- Cushions the user's shin against the right cuff, seen from the front, of a leg exoskeleton.
- The cuff is a metal shell 116 mm tall. From its hinge side it has a 24 mm flat neck, an arc of 73° with a 76 mm inside radius, and a 26 mm flat lip.
- On the neck, a strap's clamp and its rivets stand 7 mm off the shell. On the lip, rivets are flush.
- A cover of 1 mm stretch vinyl wraps the pad and is sewn shut round its rim; the covered pad is glued in.
- The knee drive may press the shin into it with 893 N: 92 N m at its peak, 103 mm below the knee's axis.
- Skin contact through clothes, an hour or more a day.
- 300 a year.

Shin bone has little flesh over it, so the pad must spread the load and hide every metal edge. It is foam, moulded to the shell's curve. Flat foam bent into a 76 mm radius would wrinkle on its inner face.

With its cover the pad is 176 mm tall, so it stands 30 mm beyond the shell at top and bottom. It is about 161 mm wide and 15 mm thick. Over the arc alone, the pad's face measures roughly 70 × 116 mm square to the push, and 893 N makes 0.11 MPa; comfort at that pressure is to be tested.

Toward the hinge the pad's back climbs away from the shell by 7 mm, and so rides over the strap's clamp.

The rim is rolled over about 20 mm, which gives the shin a soft edge and the cover a smooth line to its seam. A furrow 7 mm deep runs down near the middle, and the side edges are skewed by 10°.

The model, in CadQuery:

```python
"""Right calf pad."""

import math
import cadquery as cq

VINYL_T = 1
PAD_EDGE = 20
CUFF_T = 8
CUFF_FLAT = 6
CUFF_LEAN = 5  # the hinge leans out so far, and the cuff as far again on it: it hangs outward when open, and stands upright when shut
CALF_H = 176
CALF_T = 15


class Run:
    """A straight, or an arc that turns left if its radius is positive."""

    def __init__(self, start, heading, length, radius):
        self.start, self.heading, self.length, self.radius = start, heading, length, radius


def polar(r, degrees):
    return cq.Vector(r * math.cos(math.radians(degrees)), r * math.sin(math.radians(degrees)))


def along(run, s, left=0):
    """The point s along a run, and so far to its left."""
    if not run.radius:
        return run.start + polar(s, run.heading) + polar(left, run.heading + 90)
    centre = run.start + polar(run.radius, run.heading + 90)
    return centre + polar(left - run.radius, run.heading + 90 + math.degrees(s / run.radius))


def course(start, heading, *moves):
    """A centre line from lengths and (degrees to the left, radius) bends."""
    runs, at = [], cq.Vector(start)
    for move in moves:
        angle, r = move if isinstance(move, tuple) else (0, 0)
        runs.append(Run(at, heading, math.radians(abs(angle)) * r if r else move, math.copysign(r, angle)))
        at, heading = along(runs[-1], runs[-1].length), heading + angle
    return runs


def beside(section, run, s, left):
    """Draws on beside a run, to the point s along it."""
    end = along(run, s, left)
    if run.radius:
        return section.threePointArc(along(run, run.length / 2, left), end)
    return section.lineTo(end.x, end.y)


def band(runs, thick, left=0):
    """The section of a bent strip."""
    sides = (left - thick / 2, left + thick / 2)
    start, turn = along(runs[0], 0, sides[0]), along(runs[-1], runs[-1].length, sides[1])
    section = cq.Workplane("XY").moveTo(start.x, start.y)
    for run in runs:
        section = beside(section, run, run.length, sides[0])
    section = section.lineTo(turn.x, turn.y)
    for run in runs[::-1]:
        section = beside(section, run, 0, sides[1])
    return section.close()


def on_course(runs, s, left):
    for run in runs[:-1]:
        if s <= run.length:
            return along(run, s, left)
        s -= run.length
    return along(runs[-1], s, left)


def pad_rows(span, length, corners):
    """The rows of a pad's plan: where each lies, how far from the nearer end, and its two edges. corners: the radii at the
    two sides of the start and of the end."""
    head, tail = max(corners[:2]), max(corners[2:])
    marks = [1 - math.cos(math.radians(a)) for a in (12, 23, 36, 50, 64, 77, 90)]
    between = max(round((length - head - tail) / 24), 2)
    for z in [*(head * m for m in marks), *(head + (length - head - tail) * k / between for k in range(1, between)), *(length - tail * m for m in marks[::-1])]:
        end, radii = (z, corners[:2]) if z < length / 2 else (length - z, corners[2:])
        yield z, end, *(s + way * (r - math.sqrt(r * r - max(r - end, 0) ** 2)) for s, way, r in zip(span, (1, -1), radii))


CUFF_R, CUFF_ARC, CUFF_LIP, CUFF_HEEL, CUFF_BEND, CUFF_NECK = 80, 73, 26, 11, (55, 43), 24
CUFF = course((CUFF_FLAT + CUFF_T / 2, -CUFF_HEEL), 90, CUFF_HEEL + 7, (-CUFF_BEND[0], CUFF_BEND[1]), CUFF_NECK, (-CUFF_ARC, CUFF_R), CUFF_LIP)
CALF_LIFT, CALF_LIFT_ARC = 7, 48  # toward the hinge, the cushion rides over the root strap's clamp
CALF_COURSE = course(along(CUFF[4], CUFF_LIP + 40), CUFF[4].heading + 180, CUFF_LIP + 40, (CUFF_ARC - CALF_LIFT_ARC, CUFF_R),
                     (CALF_LIFT_ARC, CUFF_R - CALF_LIFT / (1 - math.cos(math.radians(CALF_LIFT_ARC)))), 80)
CALF_WIDTH = CALF_COURSE[0].length + CUFF[3].length + CUFF_NECK - 3
CALF_FACE = CUFF_T / 2
CALF_SPAN = (28, CALF_WIDTH)
CALF_CORNERS = (20, 16, 30, 28)
CALF_SEAM = CALF_WIDTH / 2 + 9.5
CALF_FURROW = 7
CALF_SKEW = math.tan(math.radians(2 * CUFF_LEAN))


def on_pad(s, z, high):
    return on_course(CALF_COURSE, s + CALF_SKEW * (z - CALF_H / 2), CALF_FACE + high) + cq.Vector(0, 0, z)


def pad_marks():
    """Rows of points across the foam's face and behind its back, from end to end."""
    edge, length = PAD_EDGE - VINYL_T, CALF_H - 2 * VINYL_T
    flank = (0.25, 0.48, 0.66, 0.8, 0.91)
    for z, end, s0, s1 in pad_rows((CALF_SPAN[0] + VINYL_T, CALF_SPAN[1] - VINYL_T), length, [r - VINYL_T for r in CALF_CORNERS]):
        full, z = math.sqrt(1 - max(1 - end / edge, 0) ** 2), z + VINYL_T
        high = (CALF_T - VINYL_T) * full
        deep, wide = CALF_FURROW * (full * math.sin(min(end / 45, 1) * math.pi / 2)) ** 2, 8
        rim = [(edge * (1 - math.cos(a)), (high + 1) * math.sin(a) - 1) for a in (0, 0.35, 0.75, 1.15, 1.57)]
        middle = [*(s0 + edge + (CALF_SEAM - s0 - edge) * f for f in (*flank, 1)), *(s1 - edge - (s1 - edge - CALF_SEAM) * f for f in flank[::-1])]
        spots = [*((s0 + s, h) for s, h in rim), *((s, high + 0.6 * full - deep * math.exp(-((s - CALF_SEAM) / wide) ** 2)) for s in middle),
                 *((s1 - s, h) for s, h in rim[::-1])]
        yield [on_pad(s, z, h) for s, h in spots], [on_pad(s1 + (s0 - s1) * k / 16, z, -4) for k in range(1, 16)]


def stuffed():
    """The foam's body; its back stands into the shell."""
    rows = list(pad_marks())
    widest, steps = rows[len(rows) // 2][0], [0]
    for a, b in zip(widest, widest[1:]):
        steps.append(steps[-1] + math.sqrt((b - a).Length))
    wires = [
        cq.Wire.assembleEdges([
            cq.Edge.makeSpline(face, parameters=steps),
            cq.Edge.makeSpline([face[-1], *back, face[0]], parameters=list(range(17))),
        ])
        for face, back in rows
    ]
    return cq.Workplane(obj=cq.Solid.makeLoft(wires))


shell = band(CALF_COURSE, 14, CALF_FACE + VINYL_T - 7).extrude(2 * CALF_H, both=True)

result = stuffed().cut(shell)
```
